The upper arm of a welding robot is a tube between two machined end pieces, which are glued in. Design the tube; 1,500 are needed a year.

- The end pieces' shoulders are 399.7 mm apart and 108 mm across. The tube continues them flush.
- Each end piece has a spigot 102.5 mm in diameter and 20 mm long. The glue needs a gap of 0.05 mm all round.
- A key in each spigot, 2 mm wide and 8 mm long, is centred 7 mm from the shoulder and stands 0.8 mm proud. The two keys set the joints at either end parallel.
- A hose holder clamps round the outside.
- Bending reaches 433 N m. Under 100 N m the ends may tilt against each other by 0.5 mrad at most.
- The tube moves with the arm, so weight counts. Weld spatter and splashes reach it.

Stiffness at low weight is the real demand. The outside is fixed at 108 mm, and the spigots leave 2.7 mm of wall at the ends, so 3 mm stock is the nearest size. In aluminium it tilts by 100 N m x 399.7 mm / (69 GPa x 1.365 million mm⁴) = 0.42 mrad. That is inside the limit.

Strength is no issue. At the skimmed ends, 433 N m gives about 19 MPa.

So it is stock 6061-T6 tube, sawn and faced to 399.7 mm. Stock bores are not true enough for a 0.05 mm glue gap, so each end is skimmed to 102.6 mm for 21 mm, just past the spigot. That leaves 2.7 mm of wall.

Each end has a keyway 2 mm wide, 12 mm long and 0.9 mm deep. Both lie in one line along the tube, which makes the joints parallel while the glue sets.

The part in FreeCAD (millimetres):

```python
"""Upper tube."""

import FreeCAD as App
import Part
from FreeCAD import Vector

UPPER_ARM = 612.7
UPPER_OFFSET = 176
LARGE_BRANCH, MEDIUM_BRANCH = UPPER_OFFSET - 92, 67  # from the joint's axis to the branch's clamp
LARGE_BAND, MEDIUM_BAND = 13, 13
UPPER_R, UPPER_WALL = 54, 3
SPIGOT = 20
TUBE_SKIM = 0.3
END_LAND = 4
TUBE_KEY = 2
TUBE_KEYWAY = 12
TUBE_KEYWAY_DEPTH = 0.9
TUBE_ENDS = {  # band of the joint, length of the collar and of the flare
    "Shoulder flare": (LARGE_BAND, 10, 21),
    "Elbow collar": (MEDIUM_BAND, 3, 7),
}
END_LENGTH = {name: band / 2 + collar + flare + END_LAND for name, (band, collar, flare) in TUBE_ENDS.items()}
UPPER_TUBE = UPPER_ARM - LARGE_BRANCH - MEDIUM_BRANCH - END_LENGTH["Shoulder flare"] - END_LENGTH["Elbow collar"]


def section(points):
    """The half section (radius, z) of a round piece."""
    corners = [Vector(r, 0, z) for r, z in points]
    return Part.Face(Part.makePolygon(corners + corners[:1]))


def tube_section(radius, wall, length):
    """Drawn tube, with each end skimmed for its spigot."""
    inner = radius - wall
    skimmed = inner + TUBE_SKIM
    end = [(inner, SPIGOT + 2), (skimmed, SPIGOT + 1), (skimmed, 0.5), (skimmed + 0.5, 0), (radius, 0)]
    return section(end + [(r, length - z) for r, z in end[::-1]])


radius = UPPER_R
wall = UPPER_WALL
length = UPPER_TUBE

part = tube_section(radius, wall, length).revolve(Vector(0, 0, 0), Vector(0, 0, 1), 360)
for z in (0, length):
    keyway = Part.makeBox(radius - wall + TUBE_SKIM + TUBE_KEYWAY_DEPTH, TUBE_KEY, 2 * TUBE_KEYWAY,
                          Vector(0, -TUBE_KEY / 2, z - TUBE_KEYWAY))
    part = part.cut(keyway)

result = part
Part.show(result)
```
